- Perforated shelf that carries samples in their dishes above the desiccant in a drying vessel. Moist air must pass through it.
- Standard size: 230 mm across.
- It rests on twelve narrow ribs, which reach from radius 105 to 116 mm. Their tops are the datum plane. The vessel's wall has a radius of 116.4 mm there and widens upward.
- Load: 3 kg of samples, spread evenly, for days at a time. It should sag less than 1 mm.
- It is lifted out with one finger to change the desiccant. The whole vessel has a tight mass limit, so keep the plate under 0.45 kg.
- Water and ethanol vapour, washing in warm water with detergent.
- Needed: 10,000 a year.

Low sag and low mass point to thin steel. A 1 mm sheet of DC01EK sags about 0.4 mm under 3 kg spread evenly, neglecting the holes, and the plate weighs about 0.35 kg before enamelling. This is the enamelling grade; plain DC01 may shed its enamel in fishscales. A plastic plate would have to be several times thicker and would creep.

The sheet is blanked and pierced, then its edge is drawn down to a height of 10 mm. This edge stiffens the plate and stands on the ribs. The bend has an inner radius of 3 mm, three times the sheet, so that it draws without cracking. Enamel, 0.2 mm thick, keeps moisture off the steel and leaves 1.2 mm of play to the vessel's wall.

Air passes through 24 holes of 12 mm, eight on a 96 mm circle and sixteen on a 178 mm circle. The 22 mm centre hole takes a finger.

CAD program (build123d, mm):

```python
"""Plate."""

from build123d import *

PLATE_D, PLATE_H, PLATE_EDGE_R = 230, 10, 4
PLATE_T = 1
CENTRE_HOLE_D, HOLE_D = 22, 12
HOLE_RINGS = [(48, 8, 0), (89, 16, 11.25)]  # radius, holes, angle of the first
UP = (Align.CENTER, Align.CENTER, Align.MIN)


def plate_form(inset):
    """The plate's outside, or what lies so far within it."""
    with BuildPart() as form:
        Cylinder(PLATE_D / 2 - inset, PLATE_H - inset, align=UP)
        fillet(form.edges().sort_by(Axis.Z)[-1], PLATE_EDGE_R - inset)
    return form.part


with BuildPart() as plate:
    add(plate_form(0))
    add(plate_form(PLATE_T), mode=Mode.SUBTRACT)
    Hole(CENTRE_HOLE_D / 2)
    for ring in HOLE_RINGS:
        with PolarLocations(*ring):
            Hole(HOLE_D / 2)

result = plate.part
```
